- Holds the mains electrics in the machine bay of a laboratory incubator, above a floor that can get wet. Keep them at least 20 mm clear of it.
- One 24 V supply: 159 × 97 mm, 0.48 kg, with four M3 threads in its underside, 117 × 77 mm apart.
- Three relays: 60 × 45 mm, 0.11 kg each, with two holes for M4, 47.6 mm apart.
- One terminal strip: 119 × 19 mm, 0.05 kg, with two holes for M3, 100 mm apart.
- The bay's floor is flat steel, 4.76 mm thick, and may be drilled and tapped. Measured from the cabinet's centreline and front face, it is free from x = 50 to 336 mm and y = 422 to 681 mm.
- The electrics are fitted on the bench. The loaded unit is then lowered in and fixed from above.
- A drive nearby shakes the floor at up to 8.3 Hz.
- 600 a year.

The parts weigh only 0.48 + 3 × 0.11 + 0.05 = 0.86 kg, so dryness and access shape this tray more than strength.

It is a low table of 2.66 mm mild steel, laser cut and bent, with its top's underside 20 mm above the floor. The top is 187 mm wide and 248 mm deep. Supply and relays stand side by side with 9.5 mm between them, and the strip lies behind.

The supply is threaded underneath, so its screws come up through 3.4 mm holes, and the space below takes their heads. Relays and strip are screwed from above into threads in the sheet. An M4 thread gets 2.66 / 0.7 = 3.8 turns there, so no nuts are needed.

The feet turn outward. Their four screws stand clear of the top and can be driven from above with everything fitted. Zinc plating protects the steel from the damp.

CAD program (CadQuery, mm):

```python
"""Mains tray, in its place in the cabinet.

x runs from the cabinet's centreline, y back from its front face and z up from the ground it stands on.
The top of the bay's floor is at BASE_Z.
"""

import cadquery as cq

BOTH = (-1, 1)
BOTTOM = 54
BASE_T = 4.76
BASE_Z = BOTTOM + BASE_T
CLEAR = 4.5
TRAY_X, TRAY_Y, TRAY_H, TRAY_T, TRAY_FOOT = (130, 312), (428, 676), 20, 2.66, 20  # holds the mains parts clear of a wet base
TRAY_Z = BASE_Z + TRAY_H + TRAY_T
SUPPLY = (186, 515)
RELAYS = [(274, y) for y in (455, 515, 575)]  # heater, compressor, outlet
STRIP = (221, 645)
STRIP_PITCH = 10
TRAY_SCREWS = [(x + s * 12, y - t * 20) for x, s in zip(TRAY_X, BOTH) for y, t in zip(TRAY_Y, BOTH)]
STRIP_SCREWS = [(STRIP[0] + s * 5 * STRIP_PITCH, STRIP[1]) for s in BOTH]
SUPPLY_SCREWS = [(SUPPLY[0] + x * 38.5, SUPPLY[1] + y * 58.5) for x in BOTH for y in BOTH]
RELAY_SCREWS = [(x + s * 23.8, y) for x, y in RELAYS for s in BOTH]

(left, right), top = TRAY_X, BASE_Z + TRAY_H
foot_top = BASE_Z + TRAY_T
tray = (
    cq.Workplane("XZ", origin=(0, TRAY_Y[1], 0))
    .polyline([
        (left - TRAY_FOOT, BASE_Z), (left, BASE_Z), (left, top),
        (right, top), (right, BASE_Z), (right + TRAY_FOOT, BASE_Z),
        (right + TRAY_FOOT, foot_top), (right + TRAY_T, foot_top), (right + TRAY_T, TRAY_Z),
        (left - TRAY_T, TRAY_Z), (left - TRAY_T, foot_top), (left - TRAY_FOOT, foot_top),
    ])
    .close()
    .extrude(TRAY_Y[1] - TRAY_Y[0])
)

# bends: inside radius TRAY_T, outside radius 2 * TRAY_T
middle = sum(TRAY_Y) / 2
for x, s in zip(TRAY_X, BOTH):
    for edge_x, edge_z, radius in (
        (x, BASE_Z, 2 * TRAY_T),
        (x + s * TRAY_T, foot_top, TRAY_T),
        (x + s * TRAY_T, TRAY_Z, 2 * TRAY_T),
        (x, top, TRAY_T),
    ):
        tray = (
            tray.edges("|Y")
            .edges(cq.selectors.NearestToPointSelector((edge_x, middle, edge_z)))
            .fillet(radius)
        )

tray = (
    tray.copyWorkplane(cq.Workplane("XY", origin=(0, 0, TRAY_Z)))
    .pushPoints(TRAY_SCREWS).hole(CLEAR)
    .pushPoints(RELAY_SCREWS).hole(4)
    .pushPoints(STRIP_SCREWS).hole(3)
    .pushPoints(SUPPLY_SCREWS).hole(3.4)
)

result = tray
```
